The bottom lid of a pool robot is ASA, only 2.5 mm thick, and two 3.5 mm pan head screws hold it through 3.9 mm holes. Their heads are 6.6 mm across and 2.9 mm high. When the machine is lifted out full of water each screw carries about 40 N, and dealers undo them often; we want a part under each head that spares the lid, standing with the head no more than 5 mm below the lid's face, in chlorinated water. The order is 40,000 a year.

Directly under the head, the lid would be pressed on a ring between 3.9 and 6.6 mm, only 22 mm². A 12 mm disc gives more than 100 mm², so the pressure on the thin ASA falls to less than a quarter. Acetal lets the head turn on it without scoring, cannot rust, and is cheap to mould at this size. The pool's chlorine does attack it slowly, though, so a dealer who undoes the screws and finds a washer chalky or cracked must replace it.

The washer is 2.8 mm thick. A 7.2 mm pocket, 1.4 mm deep, takes in about half of the screw's head and leaves 1.4 mm of material under it. The head then ends 4.3 mm below the lid, inside the 5 mm limit. The hole is 3.8 mm. Two rounded ears, 8.4 mm wide, bring the length to 14.4 mm, and a notch 5.2 mm wide opens the pocket to one side. The mould parts above the head's seat.

CAD program (build123d, mm):

```python
"""Lid washer."""

import math
from build123d import *

DRAFT, FINE = 1, 0.6  # degrees: on walls; on ribs, bosses and bores
CUT = Mode.SUBTRACT


def lean(height, angle=DRAFT):
    return abs(height) * math.tan(math.radians(angle))


def rect(x0, x1, y0, y1, r=0):
    with BuildSketch() as sketch:
        with Locations(((x0 + x1) / 2, (y0 + y1) / 2)):
            Rectangle(abs(x1 - x0), abs(y1 - y0))
        if r:
            fillet(sketch.vertices(), r)
    return sketch.sketch


def prism(outline, z0, z1, angle=DRAFT, on=Plane.XY):
    """The outline, drawn at z0 and raised to z1. Its walls lean in by the angle, or out if that is negative."""
    solid = Solid.extrude(Pos(0, 0, z0) * outline.faces()[0], (0, 0, z1 - z0))
    if angle:
        walls = [f for f in solid.faces() if abs(f.normal_at().Z) < 0.01]
        solid = solid.draft(walls, Plane((0, 0, z0), z_dir=(0, 0, z1 - z0)), angle)
    return on.location * solid


def post(d, z0, z1, angle=FINE, at=(0, 0), on=Plane.XY):
    """A boss or core pin, d across at z0, that narrows toward z1 by the angle."""
    foot, high = Plane((*at, z0), z_dir=(0, 0, z1 - z0)), abs(z1 - z0)
    return on.location * (Solid.make_cone(d / 2, d / 2 - lean(high, angle), high, foot) if angle else Solid.make_cylinder(d / 2, high, foot))


with BuildPart() as washer:
    with BuildSketch():
        Circle(6)
        SlotOverall(14.4, 8.4, rotation=90)
    extrude(amount=-2.8)
    add(post(7.2, -2.8, -1.4, 0), mode=CUT)
    add(prism(rect(3, 7, -2.6, 2.6), -2.8, -1.4, 0), mode=CUT)
    add(post(3.8, -2.8, 0, 0), mode=CUT)

result = washer.part
```
